- Each lug joins a push-down bar to one of the two swing links that carry it. The bar peels veneer sheets off a suction head.
- The bar is a square tube, 40 wide and 2 thick in the wall, with a flat top. The lug stands on its centreline.
- The link is a 15 thick plate, 48 wide with a full round end. It swings beside the lug, over the bar, between 35° and 62° below level.
- The pivot is a shoulder screw: 16 diameter, 16 long, then 18 of M12 thread. Its shoulder must seat on the lug's side face, 7.5 from the bar's centreline.
- Worst load is 1.3 kN at the pivot, in the link's plane, 8 out from that face. It comes about 40 times a minute.
- Needed: 360 a year.

The link's round end has a 24 mm radius and overlaps the bar, so the pivot must sit more than 24 above the bar's top. I put it at 28, which leaves 4 mm for paint and weld.

The lug is S235 plate, 15 thick and centred on the bar, so its face falls 7.5 out where the shoulder seats. That thickness also gives the M12 thread 15 mm of engagement. The load acts 15.5 from the lug's middle plane: 1,300 × 15.5 = 20 N m. On a 48 × 15 section that is 11 MPa. A push along the bar, 28 up, adds 6 at most. Together they are low enough for the lug itself under repeated blows.

The bar's 2 mm wall under the lug is too thin. With a 3 mm weld, the bar's side next to the link takes 1,300 / 2 + 20,150 / 38 = 1,180 N, 8.5 from the weld's edge. Over the lug's 48 mm that bends the bar's top to about 1,180 × 8.5 / 2 / 32 = 157 MPa. The same load along the bar, 28 up, bears hardest at the lug's ends: 1,300 × 28 × 6 / 48² / 2 = 47 N on each mm of either side, which makes 47 × 8.5 / 2 / 0.67 = 300 MPa. Aslant, the load reaches √(157² + 300²) = 340 MPa, and a weld's edge endures only about 60 for good. So I've asked the bar's designer for 40 × 40 × 5 tube, which brings these down to about 21, 40 and 45 MPa; a 4 wall would still see about 75. Each metre of bar gains nearly 3 kg, but its outside stays the same, and so does the lug.

The outline is 48 wide with a round nose, matching the link, so no corner stands out beside the moving plate. It is laser-cut, then drilled and tapped in a jig that holds the hole square to the face.

The model, in FreeCAD:

```python
"""Bar lug. x runs along the bar and y up from its top; the bar's centreline lies at z = 7.5."""

import FreeCAD as App
import Part
from FreeCAD import Vector

LINK_WIDTH = 48
LUG_THICK = 15
BAR_LUG = 28
Z = Vector(0, 0, 1)


def lug_outline(reach, radius, hole):
    """A round-nosed lug that stands on y = 0, with its hole at y = reach."""
    left, right = Vector(-radius, 0, 0), Vector(radius, 0, 0)
    left_top, right_top = Vector(-radius, reach, 0), Vector(radius, reach, 0)
    outline = Part.Wire([
        Part.LineSegment(left, right).toShape(),
        Part.LineSegment(right, right_top).toShape(),
        Part.Arc(right_top, Vector(0, reach + radius, 0), left_top).toShape(),
        Part.LineSegment(left_top, left).toShape(),
    ])
    bore = Part.Wire([Part.Circle(Vector(0, reach, 0), Z, hole / 2).toShape()])
    return Part.Face(outline).cut(Part.Face(bore)).Faces[0]


lug = lug_outline(BAR_LUG, LINK_WIDTH / 2, 12).extrude(Z * LUG_THICK)

result = lug
Part.show(result)
```
